Between the base and the turning head of a pipette stand, this part holds the head up and hides a 10 mm steel spindle on its axis. Heights are from the top of the base's neck, which is 35.6 mm across. The neck has a socket 30.8 mm across at its floor, 8 mm deep, with four pegs 3.6 mm across and 3 mm high at 10.5 mm radius. At 142 mm the part must carry the rim of a round plug, 37.4 mm across, which presses down with 25 N, and briefly 40 N. The head's lower edge, 43.2 mm across, turns at 154.8 mm and must not rub. Drag from the head twists the part with up to 0.06 N m. It is wiped with cleaner and ethanol at 5 to 40 °C; yearly need 10,000.

The spindle takes the heavy loads, so this is a spacer and a cover, and moulded ABS is enough. The plug needs a wide mouth and the neck is narrower, which suits a long core drawn out of the top. The bore tapers by 1.1° a side and the outside follows it, from 35.6 mm at the foot to 43 mm at the top. The wall stays 2.6 to 2.9 mm for most of the length and thins to about 1.6 mm beside the plug.

The plug sits on a ledge 1.1 mm wide, 12 mm below the top. 25 N on about 114 mm² is 0.2 MPa, low enough for plastic under constant load.

The top ends at 154 mm, 0.8 mm under the head. Below, a 7.5 mm spigot fits the socket with 0.1 mm of play, and four 4 mm holes in its floor drop over the pegs against the twist. A 12 mm hole there clears the spindle.

The model, in CadQuery:

```python
"""Column."""

from math import radians, tan
import cadquery as cq

WALL = 2.2
RIB_DRAFT = 0.6
CORE_DRAFT = 1.1
FIT, LEAD_IN = 0.1, 0.5  # least play between mouldings, and their entry chamfers
NECK_R = 17.8
SOCKET_R = 15.4
SOCKET_H = 8
PEGS = 4
PEG_D = 4
PEG_AT = 10.5
COLUMN_H, COLUMN_R, WAIST, HAIRLINE = 154, 21.5, (20.2, 136), 0.3
SPIGOT_H = SOCKET_H - 0.5
PLUG_R = 18.7
PLUG_SEAT = 12
LEDGE = 1.1
SPINDLE_D = 10


def lean(height, angle=RIB_DRAFT):
    """How far a drafted wall moves over its height."""
    return height * tan(radians(angle))


spigot, end, ledge, bore, hole = SOCKET_R - FIT, -SPIGOT_H, COLUMN_H - PLUG_SEAT, PLUG_R + FIT, SPINDLE_D / 2 + 1
mouth = bore + lean(PLUG_SEAT)
column = (
    cq.Workplane("XZ")
    .moveTo(NECK_R, HAIRLINE)
    .lineTo(*WAIST)
    .tangentArcPoint((COLUMN_R, COLUMN_H), relative=False)
    .lineTo(mouth + LEAD_IN, COLUMN_H)
    .lineTo(mouth - lean(LEAD_IN), COLUMN_H - LEAD_IN)
    .lineTo(bore, ledge)
    .lineTo(bore - LEDGE, ledge)
    .lineTo(bore - LEDGE - lean(ledge, CORE_DRAFT), 2 * WALL)
    .lineTo(spigot - WALL + lean(SOCKET_H), 0)
    .lineTo(spigot - WALL, end + WALL)
    .lineTo(hole, end + WALL)
    .lineTo(hole, end)
    .lineTo(spigot - LEAD_IN, end)
    .lineTo(spigot + lean(LEAD_IN), end + LEAD_IN)
    .lineTo(spigot + lean(SOCKET_H), 0)
    .lineTo(NECK_R - HAIRLINE, 0)
    .close()
    .revolve(360, (0, 0, 0), (0, 1, 0))
)
column = (
    column.copyWorkplane(cq.Workplane("XY"))
    .polarArray(PEG_AT, 180 / PEGS, 360, PEGS)
    .hole(PEG_D)
)

result = column
```
